In a robot's upper arm, a ball nut turns in two angular contact bearings, 35 × 62 × 14, and drives a screw that pulls or pushes with up to 6.9 kN. Please design the housing for those bearings. Datum is the screw's axis on the housing's front face, y up from the arm's frame.

The frame's pad is at y = -51.5. It has clearance holes for M8 at x = ±26, 9 and 27 behind the face, and 8 mm dowels at x = ±12, 18 behind. The front bearing starts 4 behind the face, and a 4 mm spacer separates the inner rings. A motor plate lies on the face, with M5 screws at (30, 30), (30, -28) and (-30, -28). Two ropes pass over the housing, the lower one's underside 45.5 above the axis. Thirty a year.

The bearings and their 4 mm spacer fill 32 mm, and with the 4 mm recess in front the block comes to 36 mm thick. I mill it from 6061 and bore a seat from each face, 0.02 mm under size for a light press.

A land 4 mm long and 56 mm in bore stays between the seats. It takes the thrust in both directions: 6,900 N over π × 62 × 4 mm² is 9 MPa in shear. Its true length sets the preload, so it is measured and the spacer is faced to match.

The thrust also tips the block, with 6.9 kN × 51.5 mm = 355 N m. The screws farther from the tipping edge take about 5.9 kN each, in M8 threads 15 deep, and two dowels fix the position.

The top is a 36 mm radius, which leaves 5 mm round the seats and clears the ropes by 9.5. One corner is left square, to hold the motor plate's upper screw.

The model, in CadQuery:

```python
"""Shoulder nut block."""

import math
import cadquery as cq


def grid(xs, ys):
    return [(x, y) for x in xs for y in ys]


PITCH = {2: 0.4, 3: 0.5, 4: 0.7, 5: 0.8, 6: 1, 8: 1.25, 10: 1.5, 12: 1.75}
LEAD_IN = 0.5
SLIP = 0.03
PRESS = 0.02
SHOULDER_PLANE = 135.5
FRAME_PAD = 84
BLOCK_R, BLOCK_T, NUT_BEARING, BLOCK_FEET, BLOCK_DOWELS = 36, 36, (35, 62, 14), grid((-26, 26), (-9, -27)), grid((-12, 12), [-18])
NUT_SEAT = NUT_BEARING[1] - PRESS  # bearings 7007
PLATE_HOLES = [(30, 30), (30, -28), (-30, -28)]  # a key reaches them past the belt


def blind(face, points, d, depth, drill, drilled):
    """Stepped holes with a drill point, from points on a face into the part."""
    hole = (
        cq.Workplane("XZ")
        .polyline([
            (0, 0),
            (d / 2, 0),
            (d / 2, -depth),
            (drill / 2, -depth),
            (drill / 2, -drilled),
            (0, -drilled - 0.3 * drill),
        ])
        .close()
        .revolve(360, (0, 0), (0, 1))
        .val()
    )
    return face.pushPoints(points).eachpoint(lambda loc: hole.moved(loc), useLocalCoordinates=True)


def tapped(face, points, size, depth):
    """Blind threads, drilled three pitches deeper."""
    return blind(face, points, size, depth, round(size - PITCH[size], 1), depth + 3 * PITCH[size])


def reamed(face, points, d, depth):
    return blind(face, points, d, depth, math.ceil(10 * d - 2) / 10, depth + 1)


reach = SHOULDER_PLANE - FRAME_PAD
top = cq.Workplane("XY")
front = cq.Workplane("XZ", origin=(0, -reach, 0))

block = (
    cq.Workplane("XY")
    .moveTo(-BLOCK_R, -reach)
    .lineTo(BLOCK_R, -reach)
    .lineTo(BLOCK_R, BLOCK_R - 3)
    .tangentArcPoint((BLOCK_R - 3, BLOCK_R), relative=False)
    .lineTo(0, BLOCK_R)
    .tangentArcPoint((-BLOCK_R, 0), relative=False)
    .close()
    .extrude(-BLOCK_T)
)

# Bores with a lead-in
seat = NUT_SEAT / 2
bore = (
    cq.Workplane("XZ")
    .polyline([
        (0, 0),
        (seat + LEAD_IN, 0),
        (seat, -LEAD_IN),
        (seat, -NUT_BEARING[2] - 4),
        (56 / 2, -NUT_BEARING[2] - 4),
        (56 / 2, NUT_BEARING[2] - BLOCK_T),
        (seat, NUT_BEARING[2] - BLOCK_T),
        (seat, LEAD_IN - BLOCK_T),
        (seat + LEAD_IN, -BLOCK_T),
        (0, -BLOCK_T),
    ])
    .close()
    .revolve(360, (0, 0), (0, 1))
)

result = (
    block
    .cut(bore)
    .cut(tapped(top, PLATE_HOLES, 5, 11.5))
    .cut(tapped(front, BLOCK_FEET, 8, 15))
    .cut(reamed(front, BLOCK_DOWELS, 8 + SLIP, 10))
)
```
